Three of these members per machine, 300 a year, tie together the round tubes from which a simulator's cockpit floor hangs. From the member's middle, the centre lines of two 41.275 mm steel tubes cross its own at 308.7 mm to each side, level with it and at 60 degrees to it, drawing together outward; the floor plate lies on it and on the tops of the tubes. The worst placed member carries the seat with a 120 kg rider in 0.5 g cues, taken as 1.1 kN at 188 mm to each side of its middle, varying millions of times indoors.

Millions of cues make the joints at the ends the weak point, not the span. I use S235 square tube, 41.275 mm across like the round tubes, so that the floor plate lies flat on both.

In the span the moment is at most 1.1 kN x 121 mm = 133 N m. With a 4.76 mm wall the section modulus is about 6,900 mm³, so the stress is near 19 MPa. The wall is thick for that; it is there to give the end welds a full throat.

Each end is sawn on a 30 degree mitre, parallel to the round tube and 13.5 mm short of its centre line, then cut out with a hole saw to 41.5 mm. The end so wraps the tube with 0.1 to 0.2 mm of gap, and the weld bridges no open space. A flat end would touch along one line only.

The 13.5 mm make the throat full above and below too, not only at the sides. Sawn 8 mm short, the end would have a lip there only 1.5 mm thick at its tip, and under the floor plate the weld couldn't be built up over it. At 13.5 mm the top and bottom walls keep their full 4.76 mm, and the groove between them and the round tube is welded full. The upper groove is welded and ground flush before the floor plate goes on, since the plate covers it.

The part in build123d (millimetres):

```python
"""Floor rail."""

import math
from build123d import *

THIN_PLATE = 3.04
PLATE = 4.76
WALL, LIGHT_WALL, BASE_WALL = 2.3, 1.9, 3  # tube walls
SMALL_TUBE, BEAM_TUBE, POST_TUBE = 38.1, 50.8, 76.2
SIN60, TAN30 = math.sin(math.radians(60)), math.tan(math.radians(30))
ON = (Align.CENTER, Align.CENTER, Align.MIN)
RAIL_W, RAIL_H = 38.1, 50.8
BASE_SIDE = 522
ARM_HALF = 248
ARM_ROOT = 2 * (BASE_SIDE - ARM_HALF * SIN60)
NODE_HALF = 165
NODE_TOP = 1262
CRADLE_D = 41.275
CRADLE_Z = 732
FLOOR_RAIL_WALL = 4.76
CRADLE_CORNER = (290, 484)  # where the front round tube's lower run ends, across and forward from the cockpit's middle
FLOOR_Z, FLOOR_EDGE = CRADLE_Z + CRADLE_D / 2, 454
FLOOR_TOP = FLOOR_Z + THIN_PLATE
COPE_D, COPE_BACK, COPE_REACH = 41.5, 13.5, 45  # the floor rails' fishmouths; sawn so far back, the top and bottom walls keep their full thickness
RUNNER_REAR = -545
RUNNER_TOP = FLOOR_TOP + SMALL_TUBE
RISER_HALF = 208
RISER_T = 31.75
RISER_TOP = 898
BEAM_Y, POST_IN, POST_W = 570, 920, -107
BEAM_FRONT = BEAM_Y + BEAM_TUBE / 2
SCREEN_W = 948
SCREEN_T = 50
SCREEN_GAP = 4
SCREEN_Y = 700
SCREEN_Z = 1687
SCREEN_TURN = 50
NYLON_H = 9
SCREEN_HALF = (SCREEN_W + SCREEN_GAP) / 2
SCREEN_RAIL_BACK = SCREEN_T + NYLON_H + THIN_PLATE  # from a screen's face to the rails
SCREEN_RAIL_Y = SCREEN_Y + SCREEN_RAIL_BACK + SMALL_TUBE / 2
SCREEN_RAIL_HALF = SCREEN_HALF + (SCREEN_RAIL_Y - SCREEN_Y) * math.tan(math.radians(SCREEN_TURN / 2))
UPPER_RAIL_Z, UPPER_ARM_L = SCREEN_Z - POST_TUBE / 2, 660
STRUT_FROM = 1268
WHEEL_ARM_END = 20


def polar(r, w, turn, z=0):
    """The point r out along the direction turn, and w to the left of it."""
    return Vector(r, w, z).rotate(Axis.Z, turn)


def frame(origin, z, x=None):
    """A place with its z, and if it matters its x, along the given directions."""
    return Location(Plane(origin=origin, x_dir=x, z_dir=z))


def corner_radius(wall):
    return round(1.5 * wall, 1)


def box_tube(w, h, wall, start, end, mitres=(0, 0)):
    """A sawn rectangular tube along x, w wide and h high; each cut leans by its mitre, as seen from above."""
    near, far = (math.tan(math.radians(m)) * w for m in mitres)
    with BuildPart() as tube:
        with BuildSketch(Plane.YZ.offset(start - 2 * w)):
            RectangleRounded(w, h, corner_radius(wall))
            RectangleRounded(w - 2 * wall, h - 2 * wall, corner_radius(wall) - wall, mode=Mode.SUBTRACT)
        extrude(amount=end - start + 4 * w)
        with BuildSketch():
            Polygon((start - near, -w), (end - far, -w), (end + far, w), (start + near, w), align=None)
        extrude(amount=h, both=True, mode=Mode.INTERSECT)
    return tube.part


def ring_rail(outer_length):
    half = outer_length / 2 - RAIL_W / 2 * TAN30
    return dict(w=RAIL_W, h=RAIL_H, wall=BASE_WALL, start=-half, end=half, mitres=(-30, 30))


NOTCH_RAIL_HALF = ARM_HALF - PLATE
TUBES = {  # the sawn tubes of the base but for their outer faces
    "Long rail": ring_rail(2 * (ARM_ROOT - BASE_SIDE / 2) / SIN60),
    "Cross rail": ring_rail(2 * ARM_HALF),
    "Notch rail": dict(w=BEAM_TUBE, h=RAIL_H, wall=BASE_WALL, start=-NOTCH_RAIL_HALF, end=NOTCH_RAIL_HALF),
}
COPE_X = (CRADLE_CORNER[1] - (FLOOR_EDGE - CRADLE_D / 2) / 2) / SIN60  # where a floor rail's middle line meets a cradle tube's
COPES = [frame((s * COPE_X, 0, 0), (-s / 2, SIN60, 0)) * Pos(0, 0, -COPE_REACH) for s in (-1, 1)]
FLOOR_RAIL_HALF = COPE_X - COPE_BACK / SIN60
BEAM_HALF = (POST_IN - BEAM_Y / 2) / SIN60
ARM_WAY = polar(1, 0, -SCREEN_TURN)
LOWER_ARM_L = (POST_W + POST_TUBE / 2 - Vector(SCREEN_RAIL_HALF, SCREEN_RAIL_Y).dot(polar(0, 1, 30))) / ARM_WAY.dot(polar(0, 1, 30))
STRUT_Y = SCREEN_RAIL_Y - SMALL_TUBE


def square(side, wall, length, mitres=(0, 0)):
    return dict(w=side, h=side, wall=wall, start=0, end=length, mitres=mitres)


def screen_rail(start, end, mitres):
    return dict(w=SMALL_TUBE, h=POST_TUBE, wall=LIGHT_WALL, start=start, end=end, mitres=mitres)


TUBES |= {
    "Floor rail": dict(w=CRADLE_D, h=CRADLE_D, wall=FLOOR_RAIL_WALL, start=-FLOOR_RAIL_HALF, end=FLOOR_RAIL_HALF, mitres=(30, -30)),
    "Runner": dict(w=BEAM_TUBE, h=SMALL_TUBE, wall=WALL, start=0, end=BEAM_FRONT - RUNNER_REAR),
    "Riser bar": dict(w=RISER_T, h=SMALL_TUBE, wall=WALL, start=RISER_T / 2 - RISER_HALF, end=RISER_HALF - RISER_T / 2, mitres=(-45, 45)),
    "Riser post": dict(w=RISER_T, h=SMALL_TUBE, wall=WALL, start=0, end=RISER_TOP - RISER_T / 2 - RUNNER_TOP, mitres=(0, -45)),
    "Wheel post": square(SMALL_TUBE, WALL, NODE_TOP - RUNNER_TOP),
    "Front beam": dict(w=BEAM_TUBE, h=BEAM_TUBE, wall=WALL, start=-BEAM_HALF, end=BEAM_HALF, mitres=(30, -30)),
    "Node block": square(POST_TUBE, WALL, NODE_HALF - POST_W - POST_TUBE / 2),
    "Screen post": square(POST_TUBE, WALL, UPPER_RAIL_Z - THIN_PLATE - NODE_TOP),
    "Screen rail": screen_rail(-SCREEN_RAIL_HALF, SCREEN_RAIL_HALF, (-SCREEN_TURN / 2, SCREEN_TURN / 2)),
    "Lower arm": screen_rail(0, LOWER_ARM_L, (-SCREEN_TURN / 2, 60 - SCREEN_TURN)),
    "Upper arm": screen_rail(0, UPPER_ARM_L, (-SCREEN_TURN / 2, 0)),
    "Screen strut": square(SMALL_TUBE, LIGHT_WALL, SCREEN_Z + POST_TUBE / 2 - STRUT_FROM),
    "Strut stay": square(SMALL_TUBE, LIGHT_WALL, STRUT_Y - SMALL_TUBE / 2 - BEAM_FRONT),
    "Wheel arm": square(SMALL_TUBE, WALL, BEAM_Y - BEAM_TUBE / 2 - WHEEL_ARM_END),
}

with BuildPart() as rail:
    add(box_tube(**TUBES["Floor rail"]))
    with Locations(*COPES):
        Cylinder(COPE_D / 2, 2 * COPE_REACH, align=ON, mode=Mode.SUBTRACT)

result = rail.part
```
